A terminal box hangs on the front of an upright cable duct near the floor, where it gets wet. The duct is a thin-walled tube with a flat face 101.6 mm wide, and nothing may pierce it, because cables run right behind. Design the piece that carries one end of the box; two of them hold it, one above the other. From the duct's centre line, the box's two M6 screws are at 162 mm left and right. Its feet are 3 mm thick and 24 mm high. The box weighs 7.5 kg, and someone tugging a plug may pull one corner outward with 200 N. Behind the screws, beside the duct, there is free air. Make 48 a year.

Since no screw may enter the duct, the rail is a flat strip welded across its face, and the screws go into the strip's ends, where there is only air behind them. It is laser-cut from stainless 304, which stands the wet without paint.

The strip is 350 mm long, leaving 13 mm beyond each screw, and 30 mm high, so the 24 mm feet lie fully on it. A pull of 200 N on one screw acts 111 mm from the duct's edge. That is 22 Nm on a section of 30 x 6.35 mm, or 110 MPa, about half of what 304 yields at.

The same 6.35 mm gives the M6 threads six turns, so no nuts are needed. The corners are rounded to 5 mm, as people reach past them.

CAD program (CadQuery, mm):

```python
"""Box rail. Is welded across the trunking, so that no screw enters it."""

import cadquery as cq

T6 = 6.35


def pair(dx, dy, x=0, y=0):
    """Two points, dx and dy apart, about (x, y)."""
    return [(x - dx / 2, y - dy / 2), (x + dx / 2, y + dy / 2)]


BOX_RAIL = (30, 350)
BOX_SCREW_Y = 162

rail = (
    cq.Workplane("XY")
    .rect(*BOX_RAIL)
    .extrude(T6)
    .edges("|Z")
    .fillet(5)
    .cut(
        cq.Workplane("XY")
        .pushPoints(pair(0, 2 * BOX_SCREW_Y))
        .circle(6 / 2)
        .extrude(T6)
    )
)

result = rail
```
